We need the piece that carries a rotating wafer plate at 1,050 °C and feeds it hydrogen. Heights start at the top of the cool base plate below.

The base plate has a hollow gas nose, 19.88 mm across and 8 high, and M6 threads at radius 31, at 30, 150 and 270°. The wafer plate's underside is 91.9 up. Its bore is 29.8, with six 5 mm ducts centred 6 above the underside, and an M8 screw comes down the axis. A pin, 4.65 × 7, at radius 46 and 90°, drives the plate and stands 2 into it. Levelling is done from above, through holes at radius 31, every 60° from 30°.

The lower end has to pass an 86 hole in shields 51.9 to 62.9 up. A heater with a 126 eye lies from 71.9 to 79.9.

Loaded, the plate weighs about 10 kg. It turns at 30 rpm; the motor is rated at 3 N m. 60 a year.

At this heat, in hydrogen, I choose graphite with 0.1 mm of SiC, turned in one piece and then drilled.

The foot is 80 across and passes the shields' hole with 3 a side. The 110 table stays above them, 8 clear of the heater. Between them runs a 34 stem with a 20 bore for the gas. The motor's rated torque gives it 3,000 / 6,790 = 0.4 MPa. The bore's mouth needs masking, since the coat would close it on the 19.88 nose. So do the M8 thread on the axis and the foot's three M6 threads: 0.1 on each flank takes 0.4 off the pitch diameter, and the screws would not enter.

Three M6 threads in the foot take jack screws, and three 7 mm holes between them take lock screws. Holes of 13.5 in the table let heads and key through.

A 29.4 spigot, 29.6 when coated, centres the plate with 0.2 of play. It is 6 high against the pin's 2, so the plate is centred before it meets the pin. Its 2.5 chamfer starts 3.5 up, where the ducts' mouths begin, and leaves them open. Three 3 mm risers bring the gas there past the screw.

The part in CadQuery (millimetres):

```python
"""Spindle. z = 0 is the foot's underside, 2 above the base plate's top.

The heights from DECK to SPINDLE_Z count from the drive motor's lower end.
"""

from math import cos, radians, sin
import cadquery as cq

SIC = 0.1
PIN_HOLE = 5
PIN_SUNK = 5
PLATE_T = 22
PLENUM_D = 30
HOT_SCREW = 8
FLOOR_T = 30
WEB = 3.9
FOOT_D, FOOT_T, STEM_D, STEM_BORE, TABLE_D, TABLE_T = 80, 16, 34, 20, 110, 16
SPIGOT_PLAY, SPIGOT_H, SPIGOT_LEAD = 0.2, 6, 2.5  # the spigot centres the plate before the drive pin meets it
SPIGOT_D = PLENUM_D - 4 * SIC - SPIGOT_PLAY
LEVEL_R = 31
LEVEL_SCREW = 6
LEVEL_HOLE = 7
LEVEL_GAP = 2
HEAD_HOLE = 13.5
RISERS, RISER_R, RISER_D = 3, 8, 3
BASE_H = 60
BASE_SOCKET = 50
SEAL_L = 110
SHAFT_IN = 60
BELL_H = 65
MOTOR_L = 115
DECK = MOTOR_L + BELL_H + SEAL_L + WEB + FLOOR_T  # top of the chamber floor
UNDER = DECK - FLOOR_T
PLATE_TOP = DECK + 150
PLATE_Z = PLATE_TOP - PLATE_T
SEAL_Z = UNDER - WEB
BASE_Z = SEAL_Z + SHAFT_IN - BASE_SOCKET
SPINDLE_Z = BASE_Z + BASE_H + LEVEL_GAP
SPINDLE_H = PLATE_Z - SPINDLE_Z


def polar(r, angle):
    return r * cos(radians(angle)), r * sin(radians(angle))


def circle(r, n, start=0):
    return [polar(r, start + 360 * k / n) for k in range(n)]


LOCKS_AT, JACKS_AT, DRIVE_AT, RISERS_AT = circle(LEVEL_R, 3, 30), circle(LEVEL_R, 3, 90), polar(46, 90), circle(RISER_R, RISERS)

spindle = (
    cq.Workplane("XY")
    .circle(FOOT_D / 2).extrude(FOOT_T)
    .faces(">Z").workplane().circle(STEM_D / 2).extrude(SPINDLE_H - TABLE_T - FOOT_T)
    .faces(">Z").workplane().circle(TABLE_D / 2).extrude(TABLE_T)
    .faces(">Z").workplane().circle(SPIGOT_D / 2).extrude(SPIGOT_H)
    .faces(">Z").edges().chamfer(SPIGOT_LEAD)
    .faces("<Z").workplane().hole(STEM_BORE, SPINDLE_H - TABLE_T)
    .faces(">Z").workplane().hole(HOT_SCREW)
    .pushPoints(RISERS_AT).hole(RISER_D)
)

table_top = cq.Workplane("XY", origin=(0, 0, SPINDLE_H))
foot_top = cq.Workplane("XY", origin=(0, 0, FOOT_T))

spindle = (
    spindle
    .copyWorkplane(table_top)
    .pushPoints([DRIVE_AT]).hole(PIN_HOLE, PIN_SUNK)
    .pushPoints(LOCKS_AT + JACKS_AT).hole(HEAD_HOLE, TABLE_T)
    .copyWorkplane(foot_top)
    .pushPoints(LOCKS_AT).hole(LEVEL_HOLE, FOOT_T)
    .pushPoints(JACKS_AT).hole(LEVEL_SCREW, FOOT_T)
)

result = spindle
```
